- Connects a robot thumb to its swing hinge and travels 90° with it.
- Origin at the hinge's middle; z along the hinge, x outward.
- Two fixed lugs, 3.8 in radius, fill z 2.6 to 8.6 on either side. A worm wheel between them is 5 wide and 6.0 in radius.
- The hinge shaft turns the bracket. Above the lugs it is 3.01 round with a flat 1.01 from its axis; below them 5.21, with a flat at 2.16. It enters from below.
- The thumb pivots on a 3 mm pin along y, at x 15, z −3.5. Its cheeks stand 9.1 apart, centred on y −4.5.
- A coupling link, 1.9 thick and centred on y −2.45, pivots on a 2.1 mm pin at x 9.1, z 3.3, and pulls or pushes with up to 138 N.
- Swing torque: 1.42 N m at peak. 400 a year.

The lugs and the wheel leave only the outer ends of the hinge free, so the bracket reaches round them with two ears, from 8.65 to 12 mm above and below the middle. That is 0.05 mm clear of the lugs and 3.35 mm thick.

Both ears have D-shaped holes, broached in line, so the flats carry the swing torque. The lower hole is the larger, which lets the stepped shaft pass up through it. A chamfer leads the shaft in.

A web joins the ears outside the lugs. It is hollowed to x 6.1, just beyond the wheel's tips.

The arm to the thumb is 9 mm wide, 0.05 mm clear of each cheek. A slot of 2.1 mm lets the link lie inside the arm, so its pin is held on both sides and the 138 N doesn't bend it as a cantilever.

With thin ears and pressed pins I choose 7075-T6, milled from solid.

The model, in build123d:

```python
"""Swing bracket."""

import cmath
import math
from build123d import *

PIN_SEAT = 2.08
SHAFT_GRIP = 0.02  # of the pressed 3 mm root pin
LEAD_IN = 0.3  # chamfer where pieces are pushed together
SLOT_W = 2.1
LUG_R = 3.8
LUG_Z, BRACKET_HALF, WHEEL_POCKET_X = (2.6, 8.6), 12, 6.1
LOWER_SEAT = (5.2, 2.15)
UPPER_SEAT = (3, 1)
EAR_Z = LUG_Z[1] + 0.05
ROOT_AT = (15, -4.5, -3.5)  # root pivot, from the middle of the swing hinge
ROOT_PIN = 3
ROOT_RANGE = (53, 80)
THUMB_TONGUE_HALF = 4.5
THUMB_FIRST_L = 46.5
THUMB_LINK_X = -3
THUMB_LINK_PIN = (3, -2.9)
THUMB_FIRST_LINK = ((-6.8, -5.9), THUMB_FIRST_L, THUMB_LINK_PIN, ROOT_RANGE[0], -5)


def outline(*corners):
    """A polygon; a third number rounds that corner."""
    points = [c[:2] for c in corners]
    if sum(a[0] * b[1] - a[1] * b[0] for a, b in zip(points, points[1:] + points[:1])) < 0:
        points.reverse()
    with BuildSketch() as sketch:
        Polygon(*points, align=None)
        for u, v, radius in (c for c in corners if len(c) == 3):
            fillet(sketch.vertices().sort_by_distance((u, v, 0))[0], radius)
    return sketch.sketch


def box(u0, u1, v0, v1, radius=0):
    return outline(*[(u, v, radius) if radius else (u, v) for u, v in ((u0, v0), (u1, v0), (u1, v1), (u0, v1))])


def disc(u, v, radius):
    with BuildSketch() as sketch:
        with Locations((u, v)):
            Circle(radius)
    return sketch.sketch


def belt(*wheels):
    """The outline of a belt led anticlockwise round circles (u, v, radius); a negative radius is a hollow."""
    runs = []
    for (u0, v0, r0), (u1, v1, r1) in zip(wheels, wheels[1:] + wheels[:1]):
        a, b = complex(u0, v0), complex(u1, v1)
        out = cmath.rect(1, cmath.phase(b - a) - math.acos((r0 - r1) / abs(b - a)))
        runs.append([Vector(p.real, p.imag) for p in (a + r0 * out, b + r1 * out)])
    with BuildSketch() as sketch:
        with BuildLine():
            for (start, end), (onward, _) in zip(runs, runs[1:] + runs[:1]):
                Line(start, end)
                if (onward - end).length > 1e-6:
                    TangentArc(end, onward, tangent=end - start)
        make_face()
    return sketch.sketch


def flatted(diameter, flat):
    """A round section with one flat, that far from the axis."""
    with BuildSketch() as sketch:
        Circle(diameter / 2)
        with Locations((flat + diameter / 2, 0)):
            Rectangle(diameter, diameter, mode=Mode.SUBTRACT)
    return sketch.sketch


def boss(axis, sketch, start, end, mode=Mode.ADD):
    """Extrudes a sketch between two coordinates. Sketches are drawn in (y, z) for X, (x, z) for Y and (x, y) for Z."""
    start, end = sorted((start, end))
    plane = {"X": Plane.YZ.offset(start), "Y": Plane.XZ.offset(-start), "Z": Plane.XY.offset(start)}[axis]
    return extrude(plane * sketch, amount=end - start, dir=getattr(Axis, axis).direction, mode=mode)


def cut(axis, sketch, start=-200, end=200):
    boss(axis, sketch, start, end, Mode.SUBTRACT)


def trim(axis, sketch, start=-200, end=200):
    boss(axis, sketch, start, end, Mode.INTERSECT)


def drill(axis, centres, diameter, start=-200, end=200):
    for centre in centres:
        cut(axis, disc(*centre, diameter / 2), start, end)


def lead_in(places, diameter):
    """Chamfers the mouths of holes."""
    for place in places:
        with Locations(place * Pos(0, 0, -2 * LEAD_IN)):
            Cone(diameter / 2 - LEAD_IN, diameter / 2 + LEAD_IN, 2 * LEAD_IN, align=(Align.CENTER, Align.CENTER, Align.MIN), mode=Mode.SUBTRACT)


def facing(point, way):
    """The place of a screw, pin or hole whose z points that way."""
    return Plane(origin=point, z_dir=way).location


BRACKET_ANCHOR = (ROOT_AT[0] + THUMB_FIRST_LINK[0][1], ROOT_AT[2] - THUMB_FIRST_LINK[0][0])
BRACKET_SLOT = ((ROOT_AT[1] - THUMB_LINK_X - SLOT_W + 0.1, ROOT_AT[1] - THUMB_LINK_X + 0.1), 6.8)

x, y, z = ROOT_AT
with BuildPart() as bracket:
    boss("Z", belt((0, 0, LUG_R), (7.6, -LUG_R, 0), (7.6, 1, 0)) + outline((LUG_R + 0.3, 0), (LUG_R + 0.3, y - THUMB_TONGUE_HALF, 1.5), (7.6, y - THUMB_TONGUE_HALF), (7.6, 0)), -BRACKET_HALF, BRACKET_HALF)
    trim("Y", outline((-5, -13), (4, -13), (9, -7), (9, 8), (4, 13), (-5, 13)))
    cut("Y", box(-10, LUG_R + 0.3, -EAR_Z, EAR_Z))
    cut("X", box(-5.4, 10, -2.8, 2.8, 1.7), -10, WHEEL_POCKET_X)  # clears the swing wheel
    arm = belt((x, z, 3), (12.9, 2, -1.7), (*BRACKET_ANCHOR, 2.1), (6.5, 8, 0), (6.5, -6.5, 0))
    boss("Y", arm, y - THUMB_TONGUE_HALF, y + THUMB_TONGUE_HALF)
    cut("Y", box(BRACKET_SLOT[1], 30, -20, 20), *BRACKET_SLOT[0])
    cut("Z", flatted(*UPPER_SEAT), EAR_Z, BRACKET_HALF)
    cut("Z", flatted(*LOWER_SEAT), -EAR_Z, -BRACKET_HALF)
    lead_in([facing((0, 0, -BRACKET_HALF), (0, 0, -1))], LOWER_SEAT[0])
    drill("Y", [(x, z)], ROOT_PIN - SHAFT_GRIP)
    drill("Y", [BRACKET_ANCHOR], PIN_SEAT)

result = bracket.part
```
